The unused lower end of a door closer's shaft needs a cover that looks tidy, stays on as the shaft turns 250 degrees, and pulls off by hand if the closer is changed to the other hand of door. The shaft ends in a 10.4 mm square with its corners turned to 13.2 mm; a groove 12.2 mm in diameter and 2 mm wide is centred 5 mm from the end. Measured from that end, a fixed hexagon 24 mm across flats begins at 12 mm, its 30 mm flange at 16.2 mm and the painted housing at 19 mm. The door's face runs past the shaft, 19 mm from its axis. The cover must touch none of them. It sees indoor air, cleaning agents and hands, and 150,000 a year are wanted.

Because it may not touch the housing, the cap has to hang on the shaft alone and turn with it. Polypropylene is moulded with a 1.6 mm wall and flexes enough for a snap fit.

Six fingers, parted by 1.7 mm slits, surround the square's corners. Each has a bead 0.3 mm high, and those that meet a corner drop into its groove. The bead is ramped on both sides, with 30 degrees on the pull-off side, so the cap comes off by hand and the beads strip off the mould's core, once the ring of steel between fingers and shell has drawn back and lets them flex. The price is a light grip, and a core in two parts that move one after the other.

The shell is 36.5 mm across at the rim, which leaves 0.75 mm to the door, and 33.3 mm inside, which clears the hexagon's corners. It is 16.5 mm high and its floor stands 0.4 mm off the shaft's end. The rim therefore stops 14.5 mm up the shaft: it hides part of the hexagon and stays 1.7 mm short of the flange.

The part in CadQuery (millimetres):

```python
"""Cap, open side up. Heights run from its outer face, and the shaft's end lies at 2.
SNAP_Z and CAP_Z are the distances of the groove and of that face from the shaft's middle."""

from math import radians, tan
import cadquery as cq

END_D = 13.2
SNAP_Z = 36
SNAP_W = 2
CAP_D, CAP_END_D, CAP_H, CAP_R, CAP_Z = 36.5, 33, 16.5, 5, 43
CAP_WALL, CAP_HUB_H, CAP_BEAD, CAP_BACK, CAP_FINGERS, CAP_SLIT = 1.6, 10, 0.3, 30, 6, 1.7  # fingers, ramped both ways, grip the grooved corners of the square


def slope(angle):
    return tan(radians(angle))


bore, ledge = END_D / 2, CAP_Z - SNAP_Z - SNAP_W / 2
inner_r = CAP_END_D / 2 - CAP_WALL + 0.2
cap = (
    cq.Workplane("XZ")
    .polyline([
        (0, 0), (CAP_END_D / 2, 0), (CAP_D / 2, CAP_H - 2), (CAP_D / 2, CAP_H), (CAP_D / 2 - CAP_WALL, CAP_H),
        (inner_r, CAP_WALL), (bore + 1.15, CAP_WALL), (bore + 1, CAP_HUB_H), (bore + 0.1, CAP_HUB_H),
        (bore, ledge + SNAP_W), (bore - CAP_BEAD, ledge + SNAP_W / 2), (bore - CAP_BEAD, ledge + CAP_BEAD / slope(CAP_BACK)), (bore, ledge),
        (bore - 0.05, CAP_WALL), (0, CAP_WALL),
    ])
    .close()
    .revolve(360, (0, 0, 0), (0, 1, 0))
    .faces("<Z").edges().fillet(CAP_R)
    .edges("%CIRCLE").filter(lambda e: abs(e.radius() - inner_r) < 0.01).fillet(CAP_R - CAP_WALL)
)

# slits between the fingers, narrowing by 1 degree a side towards the floor
top = CAP_SLIT / 2
bottom = top - (CAP_HUB_H - CAP_WALL) * slope(1)
slit = (
    cq.Workplane("YZ", origin=(bore / 2, 0, 0))
    .polyline([(-bottom, CAP_WALL), (bottom, CAP_WALL), (top, CAP_HUB_H), (-top, CAP_HUB_H)])
    .close()
    .extrude(bore)
)
for i in range(CAP_FINGERS):
    cap = cap.cut(slit.rotate((0, 0, 0), (0, 0, 1), i * 360 / CAP_FINGERS))

result = cap
```
